Air from a fan leaves a mist cannon's barrel here and picks up liquid from a nozzle in mid-stream. Datum: barrel's end plane on its axis; distances forward.

- Barrel: 90 mm outside, 86 mm bore. It has two 4.5 mm holes, 8 mm behind its end, at 135° and 225° from the top, for 4.2 × 16 mm tapping screws.
- Nozzle: M10 × 1 stem, 14 mm long, with a nut behind; its seat faces forward at 65 mm, on the axis. A 6 mm tube follows it.
- The air should leave at least a quarter faster than it flows in the barrel, with little in its way.
- A cowl leaves room for 92 mm diameter.
- The part comes off forward to clean the nozzle.
- Spray chemicals, sun and rain; 120 a year.

A cone, a nozzle holder and screw bosses in one thin part would need a mould with several cores, and 120 a year don't pay for it. Printed in PA12 powder, upright, it needs no tool and no assembly.

A spigot of 85.6 mm enters the barrel 15 mm deep, with 0.2 mm play all round. The cone narrows to a 74.6 mm opening at 100 mm. Against the 86 mm bore that speeds the air up by (86/74.6)², about a third. The wall is about 2 mm.

The nozzle sits in an 18 mm hub, 8 mm thick, with a 10.5 mm hole. Three vanes, each 2.5 mm thick, carry it and block little of the stream.

Two bosses inside the spigot have 3.4 mm pilot holes, which give the tapping screws almost 14 mm to bite in. With those out, muzzle and nozzle draw forward together.

The model, in CadQuery:

```python
"""Muzzle: z runs forward from the barrel's end plane, and x points up."""

import math
import cadquery as cq

CLEAR = {3: 3.4, 4: 4.5, 5: 5.5, 6: 6.6, 8: 9, 10: 10.5}  # clearance holes
BARREL_D = 90
BARREL_WALL = 2
MUZZLE_D = 79
MUZZLE_L = 100
NOZZLE_SEAT = 65
NOZZLE_HOLDER = 8
MUZZLE_SCREWS, MUZZLE_SCREW_Z = (135, 225), -8  # from below; with these out, muzzle and nozzle draw forward on their tube
TAPPING_L = 16
PILOT_HOLE = 3.4


def polar(r, angle):
    return r * math.cos(math.radians(angle)), r * math.sin(math.radians(angle))


def make_muzzle():
    spigot = BARREL_D - 2 * BARREL_WALL - 0.4
    profile = [
        (spigot / 2 - 2, -15),
        (spigot / 2 - 0.6, -15),
        (spigot / 2, -15 + 0.6),
        (spigot / 2, 0),
        (BARREL_D / 2 - 0.5, 0),
        (BARREL_D / 2 - 2.5, 8),
        (MUZZLE_D / 2 + 0.0261, MUZZLE_L - 0.7996),  # 0.8 back along the taper
        (MUZZLE_D / 2 - 0.8, MUZZLE_L),
        (MUZZLE_D / 2 - 2.2, MUZZLE_L),
        (spigot / 2 - 2.3, 6),
    ]
    muzzle = cq.Workplane("XZ").polyline(profile).close().revolve(360, (0, 0), (0, 1))

    # nozzle holder on three vanes
    seat = cq.Workplane("XY", origin=(0, 0, NOZZLE_SEAT - NOZZLE_HOLDER))
    vanes = (
        seat.polarArray(MUZZLE_D / 4 + 2.5, 0, 360, 3)
        .rect(MUZZLE_D / 2 - 4.4, 2.5)
        .extrude(NOZZLE_HOLDER)
    )
    bore = seat.circle(CLEAR[10] / 2).extrude(NOZZLE_HOLDER)
    holder = seat.circle(9).extrude(NOZZLE_HOLDER).union(vanes).cut(bore)
    muzzle = muzzle.union(holder)

    inner = BARREL_D / 2 - TAPPING_L
    for a in MUZZLE_SCREWS:
        screw = cq.Workplane(cq.Plane(origin=(*polar(inner, a), MUZZLE_SCREW_Z), normal=(*polar(1, a), 0)))
        muzzle = muzzle.union(screw.circle(9 / 2).extrude(spigot / 2 - 1 - inner))
        muzzle = muzzle.cut(screw.circle(PILOT_HOLE / 2).extrude(TAPPING_L))
    return muzzle


result = make_muzzle()
```
